- The last wheel of a microscope's fine-focus gearing, fixed on the shaft that lifts the stage.
- Datum: a 10 mm shoulder on that shaft. Beyond it is a knurled 9.5 mm seat, 3.7 mm long with its end chamfer.
- The shaft runs in a 10 mm bush just behind the shoulder and has a 13 mm pinion on the bush's far side. It is bored 7.55 mm right through, and a 7.5 mm tube turns in it.
- Driving gear: 10 teeth, module 0.4, 20°, profile shift +0.3, hardened steel. Its axis is 9.4 mm from the shaft's, and its teeth lie from 0.2 to 3.9 mm beyond the shoulder.
- Ratio required: 10 to 37.
- A turning plate closes the space 3.9 mm from the shoulder.
- Load: a coarse knob forced at its stop puts about 750 N mm (estimate) through the wheel.
- Greased, inside a knob, 5 to 40 °C, for ten years.
- 20,000 a year.

The shaft has a 13 mm pinion on the other side of its 10 mm bush, so this wheel can't be cut in one with it. It is a separate ring, pressed on after the shaft is in place.

The ratio and the 9.4 mm centres give 37 teeth of module 0.4. The driving pinion is shifted +0.3 to lessen undercut, so the wheel is shifted -0.3 and the centres stay as they are.

The forced knob loads the teeth with 750 / 7.4 = 101 N. The mesh is 3.3 mm wide, so a tooth loaded at its tip sees about 101 x 0.90 / (3.3 x 0.65² / 6) = 390 MPa. That is close to what the wheel's free-cutting steel, 11SMnPb30, stands as drawn bar: it yields at about 400 MPa. The wheel is therefore turned and hobbed while soft, then case-hardened 0.1 mm deep to 58 HRC.

Its bore is ground after hardening, to 9.47 mm: a 0.03 mm press on the seat. The seat's wall is only 1 mm thick, but even if it gave way by the whole 0.03 mm, the tube inside would keep about 0.02 of its 0.05 mm play. The 3.5 mm width leaves 0.4 mm before the turning plate.

CAD program (build123d, mm):

```python
"""Output wheel. z runs along the shaft from the middle of its pinion; the shoulder is at z = 23.1."""

from math import acos, cos, degrees, pi, radians, sin, tan
from build123d import *

def tand(angle):
    return tan(radians(angle))


def polar(r, angle, *z):
    return (r * cos(radians(angle)), r * sin(radians(angle)), *z)


BACKLASH = 0.05
PRESS = 0.03  # the bore is this much smaller than the shaft's knurled seat
STEP_DOWN = 0.5  # a knurled seat is this much thinner than its journal: it passes the bearing, and its shoulder ends the pressing
FINE_MODULE = 0.4
LARGE = 37
SHIFT = 0.3
ADD = Mode.ADD
CUT = Mode.SUBTRACT


def outline(corners):
    """A sketch through corners (u, v) or (u, v, radius)."""
    clockwise = sum((b[0] - a[0]) * (b[1] + a[1]) for a, b in zip(corners, [*corners[1:], corners[0]])) > 0
    with BuildSketch() as sketch:
        Polygon(*[c[:2] for c in corners[::-1 if clockwise else 1]], align=None)
        for u, v, *r in corners:
            if r and r[0]:
                fillet(sketch.vertices().sort_by_distance((u, v, 0))[0], r[0])
    return sketch.face()


def pad(shape, start, end, draft=0, on=Plane.XY, mode=ADD, inset=0):
    """Extrudes corners or a face from start to end above a plane; it narrows by draft on the way."""
    face = shape if isinstance(shape, Face) else outline(shape)
    face = on.offset(start).location * (Face(face.outer_wire().offset_2d(-inset)) if inset else face)
    way = on.z_dir * (1 if end > start else -1)
    extrude(face if face.normal_at().dot(way) > 0 else -face, abs(end - start), taper=draft, mode=mode)


def section(profile, on):
    """Corners (diameter, z) or (diameter, z, radius), as a sketch beside the plane's normal."""
    return on.location * Plane.XZ.location * outline([(d / 2, *rest) for d, *rest in profile])


def boss(spots, d, start, end, draft=0, on=Plane.XY, mode=ADD):
    """Round bosses or cored holes of diameter d at start, which narrow by draft toward end."""
    pin = Solid.revolve(section([(0, start), (d, start), (d - 2 * abs(end - start) * tand(draft), end), (0, end)], Plane.XY), 360, Axis.Z)
    add([on.location * Pos(u, v) * pin for u, v in spots], mode=mode)


def gear(module, teeth, shift=0, phase=0):
    """The outline of an involute gear of 20 degrees, with a tooth at the angle phase."""
    r, pressure = module * teeth / 2, radians(20)
    base, root, tip = r * cos(pressure), r - module * (1.25 - shift), r + module * (1 + shift)
    foot, thick = max(base, root), module * (pi / 2 + 2 * shift * tan(pressure)) - BACKLASH

    def flank(radius, tooth, side):
        roll = acos(min(base / radius, 1))
        return polar(radius, phase + 360 * tooth / teeth + side * degrees(thick / 2 / r + tan(pressure) - pressure - tan(roll) + roll))

    edges = []
    for k in range(teeth):
        edges += [Edge.make_line(flank(tip, k, -1), flank(tip, k, 1)), Edge.make_line(flank(root, k, 1), flank(root, k + 1, -1))]
        for side in (-1, 1):
            edges.append(Edge.make_three_point_arc(*[flank(radius, k, side) for radius in (foot, (foot + tip) / 2, tip)]))
            if foot > root:
                edges.append(Edge.make_line(flank(root, k, side), flank(foot, k, side)))
    return Face(Wire(edges))


WHEEL_SEAT = 10 - STEP_DOWN
OUTPUT_Z = (23.1, 26.6)

with BuildPart() as wheel:
    pad(gear(FINE_MODULE, LARGE, -SHIFT), *OUTPUT_Z)
    boss([(0, 0)], WHEEL_SEAT - PRESS, *OUTPUT_Z, mode=CUT)

result = wheel.part
```
